Fingers need something blunt to hold at the end of a steel latch lever, on the door of a workshop vacuum chamber.

- The lever ends in a flat tang, 9.53 mm high, 7 mm thick and 22 mm long, with cut edges.
- With the latch shut, the tang's middle is 49 mm in front of the door. Leave at least 40 mm behind the grip for fingers.
- Ribs on the door run 37 mm above and below the tang's middle; stay between them.
- The user pushes the grip towards the door to close the latch and pulls it away to open it, with up to 100 N. It must not work loose.
- It is used at 10 to 40 °C.
- The need is 200 a year, with little money for tooling.

At 200 a year a mould would not pay for itself, so the grip is printed. PETG stays stiff at 40 °C.

It is a block 24 mm long, 21 mm high and 12 mm thick. The height gives the fingers a wider face than the 9.53 mm steel. The thickness is kept down because it takes finger room: half of it, 6 mm, leaves 43 mm to the door.

The tang enters a socket with 0.3 mm of play on each side, which adhesive fills. The hand's force goes across the tang, so the walls press on steel and the glue only has to stop the grip sliding off. The socket takes 19 mm of the tang; on the side towards the door, where the fingers pull, a tongue covers the other 3 mm. 

The outer end is closed by 5 mm of plastic, which covers the tang's cut end. It is also the face that the grip stands on in the printer, so the socket opens upwards and needs no support.  The long edges are rounded by 1 mm for the hand.

The part in build123d (millimetres):

```python
"""Latch grip. Stands on its closed end; the lever's tang enters from above. The side with the tongue, +Y, faces the door."""

from build123d import *

PLATE = 9.53
TANG = 7
GRIP_LENGTH, GRIP_THICK, GRIP_HEIGHT, GRIP_END, GRIP_TONGUE, GRIP_PLAY = 24, 12, 21, 5, 3, 0.6
UP = (Align.CENTER, Align.CENTER, Align.MIN)

with BuildPart() as grip:
    Box(GRIP_HEIGHT, GRIP_THICK, GRIP_LENGTH, align=UP)
    fillet(grip.edges().filter_by(Axis.Z), 1)
    chamfer(grip.faces().sort_by(Axis.Z)[-1].edges(), 0.5)
    Box(PLATE, GRIP_THICK / 2, GRIP_LENGTH + GRIP_TONGUE, align=(Align.CENTER, Align.MIN, Align.MIN))
    with Locations((0, 0, GRIP_END)):
        Box(PLATE + GRIP_PLAY, TANG + GRIP_PLAY, GRIP_LENGTH, align=UP, mode=Mode.SUBTRACT)

result = grip.part
```
